Above each uplink of a switch a small lamp shows its state, but the LED sits on the board behind the uplink's metal cage. This part brings the light forward. Datum: front face (y), board top (z), mm.

- LED centre at y 56, shining up.
- Lamp window in the front: 2.7 square, centre z 13.7, with a funnel behind it.
- Cage roof at z 9.45, back to y 48.5. On it two lips, 1.3 apart and 2 high, from y 15.7 to 21.7, can steady the part.
- A steel wall at y 12 to 13 has a 4.5 hole on the lamp's axis.
- Board 1.6 thick with a 2.0 hole at y 61 for fixing; no screws.
- The front slides on after this part is in place.
- No light may stray to the next lamp, 16.25 away.
- 40,000 a year.

Light has to travel 56 mm forward and turn through a right angle, so I mould a solid bar in clear PC with polished faces. One even section, 2.4 mm square with rounded corners, runs the whole way. The bend has a 7 mm centre radius, gentle enough to keep most of the light inside.

The lower end stops 1.5 mm above the board, over the LED. The nose ends flush with the front face, with 0.15 mm of play in its window.

Behind the leg a post carries a 1.85 mm peg, which goes through the board and is heat-staked to a 3.6 mm head. That alone would let the long nose swing, so a fin 1.2 mm thick and 6 mm long reaches down between the lips on the cage. It holds the nose in line while the front slides on.

The part is flat and parts in its middle plane, so a plain two-plate mould makes it.

The part in CadQuery (millimetres):

```python
"""Light pipe. Takes the light of an LED behind the cage to the bezel; its fin stands in the cage's guide, and its peg is heat-staked under the board."""

import cadquery as cq

STANDOFF_H = 8
CAGE_H = 8.95
CAGE_Y = -0.3  # the mouths stand just proud of the bezel, so that a module's shoulder stops on the cage
FOIL = 0.25
PIPE = 2.4
PIPE_Z = 23.3
PCB = 1.6
MAIN_TOP = STANDOFF_H + PCB
PIPE_LED_Y, PIPE_PEG_Y, PEG_D, PIPE_FIN = 56, 61, 2, 1.2
PEG_PLAY, STAKE_L, STAKE_D = 0.15, 3, 3.6
GUIDE_Y = 19
GUIDE_L = 6
BEND_R = 7
staked = True

z, roof, peg = PIPE_Z - MAIN_TOP, CAGE_H + 2 * FOIL, PEG_D - PEG_PLAY
head = STAKE_D if staked else peg

path = (
    cq.Workplane("YZ")
    .moveTo(0, z)
    .lineTo(PIPE_LED_Y - BEND_R, z)
    .tangentArcPoint((PIPE_LED_Y, z - BEND_R), relative=False)
    .lineTo(PIPE_LED_Y, 1.5)
)
section = cq.Sketch().rect(PIPE, PIPE).vertices().fillet(0.6)
pipe = cq.Workplane("XZ", origin=(0, 0, z)).placeSketch(section).sweep(path)

pipe = pipe.union(
    cq.Workplane("XY", origin=(0, PIPE_LED_Y, 3)).box(
        PIPE_FIN, PIPE_PEG_Y - PIPE_LED_Y, 2.5, centered=(True, False, False)
    )
)
pipe = pipe.union(
    cq.Workplane("XY", origin=(0, CAGE_Y + GUIDE_Y, roof)).box(
        PIPE_FIN, GUIDE_L, z - roof, centered=(True, True, False)
    )
)

post = cq.Workplane("XY", origin=(0, PIPE_PEG_Y, 0)).circle(1.5).extrude(6)
pin = cq.Workplane("XY", origin=(0, PIPE_PEG_Y, 0)).circle(peg / 2).extrude(-PCB)
stake = (
    cq.Workplane("XY", origin=(0, PIPE_PEG_Y, -PCB))
    .circle(head / 2)
    .extrude(-STAKE_L * (peg / head) ** 2)
)

result = pipe.union(post).union(pin).union(stake)
```
